Under a 50 g quadcopter sits a video board that needs a housing, and an antenna that must stay outside it. Datum: floor below the rotor centre, z up, nose −y, mm.
- Frame: flat underside at z 11, with an 18.4×30.4 opening about (0,−2) that takes the board's upper parts, and Ø4.5 holes at (±11.6,−20) and (±11.6,16). Behind them, bosses for 1.4 screws (heads Ø2.3) end at z 13.1.
- Video board: 20.8×33×0.8 about (0,−2), corners bevelled by 1.2, with two ears beside the card (x ±5.7 to ±8) that reach back to y 16.3; top face at z 11, parts on both faces, about 1 W of heat.
- microSD card, 11 wide, pushed in and out by a fingertip at the board's rear end.
- Antenna: Ø3.5, along y at x 0, from y −19 to 8.3, pushed in from the rear without tools. Its Ø0.8 lead goes to the board.
- Nothing may touch the floor when the craft stands.
- Falls from 1 m; 100,000 a year.

The board's lower parts set the depth. The floor lies at z 7.3 and is 1 mm thick, which leaves 1.9 mm under the board. Ledges carry the board and stops hold it endways; the frame closes it from above.

ABS is moulded as a shallow tray with sloping sides. A grid of 1.2 mm holes lets the 1 W out. A 12.2 mm notch at the rear gives a fingertip the card.

Two bridges, 2 mm long, hold the antenna beneath the floor. Their opening is 0.1 mm tight on each side, and slits free their edges so that they can give. They are formed through the floor with 3° of draft, without slides. The bridges stay 2.9 mm off the ground.

At each corner an ear enters the frame's hole and meets the boss at z 13.1. The screw heads lie in wells inside the ears.

CAD program (CadQuery, mm):

```python
"""Belly cover."""

import cadquery as cq
from math import atan, degrees, radians, sqrt, tan

BELLY = 11
WALL = 1
DRAFT = 1.5
SHUT_OFF = 3  # draft where one half of a mould shuts on the other
PLAY = 0.1  # on each side, between mouldings
GRIP = 0.1  # by which a bridge stands into the antenna, on each side
WELL_D = 2.5
CLEAR_D = 1.6
PIN_TAPER = 0.025  # a core pin's draft, on the radius at each end
SCREW_SEAT = 12.2
BOSS_JOINT = 13.1
COVER_Y, COVER_Z = -2, 7.3
COVER_W, COVER_L, COVER_FLOOR_W, COVER_FLOOR_L = 25.4, 41.2, 23.4, 36.2
COVER_LAND = 0.8  # upright edge at the rim, in place of a feather edge
COVER_SCREW_X, COVER_SCREW_Y, EAR_D = 11.6, 18, 4.3
COVER_SCREWS = [(i * COVER_SCREW_X, COVER_Y + j * COVER_SCREW_Y) for i in (1, -1) for j in (1, -1)]
GRID_D, GRID_X, GRID_Y, GRID_FIRST = 1.2, 2, 2.1, -18.3
GRID_ROWS = [(2, 5)] * 2 + [(3, 5)] * 2 + [(1, 5)] * 4 + [(1, 3)] + [(0, 0)] * 2 + [(1, 5)] * 3 + [(0, 5)] * 2  # open columns, from the middle out
PORT_X, PORT_Y, PORT_W, PORT_L = 8.1, 0.4, 2, 5
CARD_SLOT_W, CARD_SLOT_Y = 12.2, 15.4  # for a microSD card, 11 wide
BRIDGE_Y, BRIDGE_L, BRIDGE_T, SLIT_L, SLIT_W = (-13.2, 1.8), 2, 0.9, 7.4, 0.5
SLEEVE_D = 3.5
ANTENNA_Z = COVER_Z - SLEEVE_D / 2
COAX_HOLE = (2.8, -17)
COAX_HOLE_W = 1.6
COAX_HOLE_L = 2.6
BOARD_T = 0.8
VIDEO_Z = BELLY - BOARD_T
VIDEO_W = 20.8
VIDEO_L = 33
LEDGE_Y, LEDGE_W, LEDGE_T, VIDEO_STOP_X = (-13.2, 0, 11), 0.7, 1.2, 8.9


def lean(height, draft=DRAFT):
    """What the draft takes off over a height."""
    return abs(height) * tan(radians(draft))


def both_sides(points):
    points = list(points)
    return [(side * x, *rest) for side in (1, -1) for x, *rest in points]


def level(z):
    return cq.Workplane("XY", origin=(0, 0, z))


def corner_plan(z, radius, side, end):
    """The nook that a corner of the cover leaves for its screw."""
    return (
        level(z)
        .center(side * (COVER_SCREW_X + 4), COVER_Y + end * (COVER_SCREW_Y + 4))
        .rect(8, 8)
        .offset2D(radius)
        .val()
    )


def cover_body(inset=0):
    depth = BELLY - COVER_LAND - COVER_Z
    flare_x, flare_y = (COVER_W - COVER_FLOOR_W) / 2 / depth, (COVER_L - COVER_FLOOR_L) / 2 / depth
    plans = []
    for z, below in ((COVER_Z + inset, depth - inset), (BELLY - COVER_LAND, 0), (BELLY, -lean(COVER_LAND))):
        width = COVER_W - 2 * (flare_x * below + inset * sqrt(1 + flare_x ** 2))
        length = COVER_L - 2 * (flare_y * below + inset * sqrt(1 + flare_y ** 2))
        plans.append(level(z).center(0, COVER_Y).rect(width, length).val())
    body = cq.Workplane(obj=cq.Solid.makeLoft(plans, True))
    nook = WELL_D / 2 + PLAY + inset
    for side in (1, -1):
        for end in (1, -1):
            corner = [corner_plan(COVER_Z, nook + lean(depth), side, end), corner_plan(BELLY, nook, side, end)]
            body = body.cut(cq.Workplane(obj=cq.Solid.makeLoft(corner, True)))
    return body


def arch(radius, top):
    """Section of a bridge beneath the antenna, or of the way through it."""
    return (
        cq.Workplane("XZ")
        .moveTo(-radius, top)
        .lineTo(-radius, ANTENNA_Z)
        .threePointArc((0, ANTENNA_Z - radius), (radius, ANTENNA_Z))
        .lineTo(radius, top)
        .close()
    )


def bridge_openings():
    """The way through each bridge, which opens up through the floor and widens toward it."""
    crown, floor = ANTENNA_Z - SLEEVE_D / 2, COVER_Z + WALL
    narrow = BRIDGE_L / 2
    wide = narrow + lean(floor - crown, SHUT_OFF)
    sections = cq.Workplane("YZ")
    for y in BRIDGE_Y:
        sections = sections.polyline([(y - narrow, crown), (y + narrow, crown), (y + wide, floor), (y - wide, floor)]).close()
    return sections.extrude(SLEEVE_D, both=True).intersect(
        arch(SLEEVE_D / 2 - GRIP, floor).extrude(COVER_L / 2, both=True)
    )


def ear_wells():
    depth = SCREW_SEAT - BELLY
    return (
        level(BELLY)
        .pushPoints(COVER_SCREWS)
        .circle(WELL_D / 2 + PIN_TAPER)
        .extrude(depth, taper=degrees(atan(2 * PIN_TAPER / depth)))
    )


floor = COVER_Z + WALL

# ledges and stops for the video board
ledges = (
    level(floor)
    .pushPoints(both_sides((VIDEO_W / 2 - LEDGE_W + 2, COVER_Y + y) for y in LEDGE_Y))
    .rect(4, LEDGE_T)
    .extrude(BELLY - floor)
)
stops = (
    level(floor)
    .pushPoints(both_sides((VIDEO_STOP_X, COVER_Y + end * (VIDEO_L / 2 + 2 + 2 * PLAY)) for end in (1, -1)))
    .rect(LEDGE_T, 4)
    .extrude(BELLY - floor)
)
board = level(VIDEO_Z).center(0, COVER_Y).rect(VIDEO_W + 4 * PLAY, VIDEO_L).extrude(BOARD_T)
ledges = ledges.union(stops).cut(board).intersect(cover_body(WALL / 2))

ears = (
    level(BELLY)
    .pushPoints(COVER_SCREWS)
    .circle(EAR_D / 2)
    .extrude(BOSS_JOINT - BELLY, taper=DRAFT)
)
screw_holes = level(BELLY).pushPoints(COVER_SCREWS).circle(CLEAR_D / 2).extrude(BOSS_JOINT - BELLY)

cover = (
    cover_body()
    .cut(cover_body(WALL))
    .union(ledges)
    .union(ears)
    .cut(screw_holes)
    .cut(ear_wells())
)

bridge = arch(SLEEVE_D / 2 + BRIDGE_T, COVER_Z).extrude(BRIDGE_L / 2, both=True)
for y in BRIDGE_Y:
    cover = cover.union(bridge.translate((0, y, 0)))
cover = cover.cut(bridge_openings())

floor_openings = (
    level(COVER_Z)
    .pushPoints(both_sides(((column + 0.5) * GRID_X, GRID_FIRST + row * GRID_Y) for row, columns in enumerate(GRID_ROWS) for column in range(*columns)))
    .circle(GRID_D / 2)
    .pushPoints(both_sides([(PORT_X, PORT_Y)]))
    .rect(PORT_W, PORT_L)
    .pushPoints([(0, y + end * (BRIDGE_L + SLIT_W) / 2) for y in BRIDGE_Y for end in (1, -1)])
    .rect(SLIT_L, SLIT_W)
    .pushPoints([COAX_HOLE])
    .slot2D(COAX_HOLE_L, COAX_HOLE_W, 90)
    .extrude(WALL)
)
card_slot = (
    level(COVER_Z)
    .center(0, CARD_SLOT_Y + COVER_L / 8)
    .rect(CARD_SLOT_W, COVER_L / 4)
    .extrude(BELLY - COVER_Z, taper=-DRAFT)
)

result = cover.cut(floor_openings).cut(card_slot)
```
